All motor power for a welding robot enters through one 40-pole plug. Its socket sits on the lid of a cast aluminium box, and this is that lid.

- The box rim measures 72 × 154 mm, with 8 mm corner radii. M4 threads lie 7 mm in from both edges at each corner.
- A sealing cord of 1.78 mm lies in a groove 1.35 deep in the rim and has to be pressed evenly.
- The socket stands in the middle, lengthwise. Its insert needs an opening of 84 × 35 mm. Its flange, 4 mm thick, has four M4 clearance holes on 103 × 32 mm.
- Plugging and unplugging pull and lever on the socket by hand.
- The socket is fitted before the lid is closed, and no loose nuts may fall into the box.
- IP54, with weld spatter.
- The plug carries up to 400 V, so the lid and the socket's metal housing must be bonded to the box, which is earthed.

The lid has to hold the socket's screws, stay flat between four corner screws 140 mm apart, and press a cord all round. A plain steel plate does all three if it is thick enough to tap.

At 4.76 mm the plate gives an M4 thread nearly seven turns, so the socket needs no nuts or rivet bushes. The same thickness keeps the long sides stiff against the cord, which has to be squeezed by 0.43 mm.

The outline repeats the box rim, 72 × 154 mm with 8 mm corners. Laser cutting makes the outline, the 84 × 35 mm window and four 4.5 mm holes in one pass. The four threads on 103 × 32 mm are then tapped through. The groove is in the box, so the lid's underside stays flat. Tumbling takes off the cut edges, and powder coat follows, with the four threads plugged so that they stay clean and bare. Serrated washers under the heads of the socket's screws and the lid's screws bite through the coat, and so bond socket, lid and box.

The model, in CadQuery:

```python
"""Power lid."""

import cadquery as cq

CLEARANCE = {3: 3.4, 4: 4.5, 5: 5.5, 6: 6.6, 8: 9}
BOX_CORNER = 8
POWER_LID_SHEET = 4.76
LID_SCREW_INSET = 7
POWER_BOX = (72, 154)  # at the rim: across, uphill
POWER_CONNECTOR = dict(pitch=(103, 32), window=(84, 35))  # size 16 B bulkhead housing
SCREW = 4

result = (
    cq.Workplane("XY")
    .rect(*POWER_BOX)
    .extrude(POWER_LID_SHEET)
    .edges("|Z")
    .fillet(BOX_CORNER)
    # lid screws
    .faces(">Z")
    .workplane(origin=(0, 0, 0))
    .rarray(POWER_BOX[0] - 2 * LID_SCREW_INSET, POWER_BOX[1] - 2 * LID_SCREW_INSET, 2, 2)
    .hole(CLEARANCE[SCREW])
    # connector window
    .faces(">Z")
    .workplane(origin=(0, 0, 0))
    .sketch()
    .rect(*POWER_CONNECTOR["window"][::-1])
    .vertices()
    .fillet(2)
    .finalize()
    .cutThruAll()
    # connector screw threads
    .faces(">Z")
    .workplane(origin=(0, 0, 0))
    .rarray(*POWER_CONNECTOR["pitch"][::-1], 2, 2)
    .hole(SCREW)
)
```
